- Purpose: one of four feet of a 130 g quadcopter, under a rotor pod; it also houses a lamp seen from below and outside.
- Datum: the arm's hinge axis, x outward, z from the ground, mm.
- Pod underside: flat at z 18. Two pegs, 1.6 across and 1 long, point down at x 44, y ±3.5. Screws of 1.7 with 3.2 heads go up at x 18.5 and 54.3; heads seat at z 16.5.
- Air outlets in the pod floor begin 6.2 either side of the centre line and must stay open.
- Lamp plug and leads go up through a 3 × 3.6 hole at x 24.3.
- Lamp lens: flange 18.3 × 7.4 × 1, glued from inside; pane 16.2 × 5.8, 0.45 proud. An LED board 9 × 5 × 1.2 lies behind it.
- Worst load: a 1 m fall on one foot, 1.3 J.
- 400,000 a year.

A fall decides the material: nylon, moulded as a hollow shell with 0.7 mm walls that can give. Whether it takes the full 1.3 J on one foot is still to be tested.

The leg is 10.2 mm wide at the top, so its sides stay 1 mm clear of the air outlets. Its open top lies on the pod, and the two pegs fit just inside its walls with 0.1 mm a side. That sets it straight before the screws go in. Ears 1.5 mm thick at both ends put the screw heads at z 16.5.

The foot is a 9.2 mm dome at x 27. From x 32 the underside slopes up at 33° toward the tip, so the lamp window faces down and outward. The window is 14 × 6 mm in plan and is formed along the tool's opening direction, without a slide. The open top also lets lens, lamp and leads be fitted before the pod goes on.

CAD program (FreeCAD, mm):

```python
"""Leg."""

import math
import FreeCAD as App
import Part
from FreeCAD import Vector

POD_WALL = 0.7
DRAFT = 1.2
MEDIUM = dict(clear=1.9, sink=3.6)
CAGE_Z = 18
LEG_SCREW_X = (18.5, 54.3)
FOOT_X, LEG_HALF, FOOT_Z, FOOT_R, FOOT_DIMPLE = 27, 5.1, 3, 4.6, (1.8, 0.3)
LEG_HEEL_X, LEG_END_X, LEG_SLOPE, LEG_EAR, LEG_EAR_THICK = 32, 53, 33, 4.6, 1.5
LAMP_WINDOW = (14, 6)
LAMP_WINDOW_X = 42.5


def rise(angle, run=1):
    return run * math.tan(math.radians(angle))


def below_slope(depth=0):
    """All that lies under the leg's sloping face, or under a plane that much inside it."""
    block = Part.makeBox(60, 20, 30, Vector(-10, -10, depth - 30))
    block.Placement = App.Placement(Vector(LEG_HEEL_X, 0, FOOT_Z), App.Rotation(Vector(0, 1, 0), -LEG_SLOPE))
    return block


def leg_foot(wall=0):
    """The round foot with its dimple, or the room a wall inside it."""
    r, high, (dimple, deep) = FOOT_R - 1.25 * wall, FOOT_Z + wall, FOOT_DIMPLE
    start = Vector(FOOT_X + dimple / 2, 0, wall + deep if wall else 0)
    end = Vector(FOOT_X + r, 0, high)
    radius = (r * r + FOOT_Z ** 2) / (2 * FOOT_Z)
    chord = end - start
    sagitta = radius - math.sqrt(radius ** 2 - (chord.Length / 2) ** 2)
    outward = Vector(chord.z, 0, -chord.x).normalize()
    dome = Part.Arc(start, (start + end) * 0.5 + outward * sagitta, end).toShape()
    points = [end, Vector(FOOT_X, 0, high), Vector(FOOT_X, 0, wall + deep)]
    if not wall:
        points.append(Vector(FOOT_X + dimple / 2 - deep, 0, deep))
    points.append(start)
    profile = Part.Wire([dome] + Part.makePolygon(points).Edges)
    return Part.Face(profile).revolve(Vector(FOOT_X, 0, 0), Vector(0, 0, 1), 360)


def leg_body(wall=0):
    """The leg's outside, or the room a wall inside it."""
    sections = []
    for z, half in ((FOOT_Z + wall, LEG_HALF - rise(DRAFT, CAGE_Z - FOOT_Z - wall) - wall), (CAGE_Z, LEG_HALF - wall)):
        end = LEG_END_X - 2.2 * wall - LEG_HALF + half
        a, b = Vector(FOOT_X, half, z), Vector(FOOT_X, -half, z)
        c, d = Vector(end, -half, z), Vector(end, half, z)
        nose = Part.Arc(a, Vector(FOOT_X - half, 0, z), b).toShape()
        sections.append(Part.Wire([nose, Part.makeLine(b, c), Part.makeLine(c, d), Part.makeLine(d, a)]))
    body = Part.makeLoft(sections, True, True)
    body = body.cut(below_slope(wall))
    return body.fuse(leg_foot(wall)).removeSplitter()


def lamp_window():
    length, width = LAMP_WINDOW
    window = Part.makeBox(length, width, CAGE_Z, Vector(LAMP_WINDOW_X - length / 2, -width / 2, 0))
    return window.makeFillet(1.5, [e for e in window.Edges if e.BoundBox.ZLength > CAGE_Z / 2])


def slot(x0, x1, width, z, thick):
    """An upright slot-shaped plate; x0 and x1 are the centres of its round ends."""
    r = width / 2
    a, b = Vector(x0, r, z), Vector(x0, -r, z)
    c, d = Vector(x1, -r, z), Vector(x1, r, z)
    outline = Part.Wire([
        Part.Arc(a, Vector(x0 - r, 0, z), b).toShape(),
        Part.makeLine(b, c),
        Part.Arc(c, Vector(x1 + r, 0, z), d).toShape(),
        Part.makeLine(d, a),
    ])
    return Part.Face(outline).extrude(Vector(0, 0, thick))


def make_leg():
    seat = CAGE_Z - LEG_EAR_THICK
    ears = []
    for x, toward in zip(LEG_SCREW_X, (2.5, -1.2)):
        x0, x1 = sorted((x, x + 2 * toward))
        ears.append(slot(x0, x1, LEG_EAR - 0.6, seat, LEG_EAR_THICK))
    leg = leg_body().multiFuse(ears).removeSplitter()
    leg = leg.cut(leg_body(POD_WALL)).cut(lamp_window())
    for x in LEG_SCREW_X:
        r = MEDIUM["sink"] / 2
        leg = leg.cut(Part.makeCylinder(MEDIUM["clear"] / 2, LEG_EAR_THICK, Vector(x, 0, seat)))
        leg = leg.cut(Part.makeCone(r + rise(DRAFT, 3), r, 3, Vector(x, 0, seat - 3)))
    return leg.removeSplitter()


result = make_leg()
Part.show(result)
```
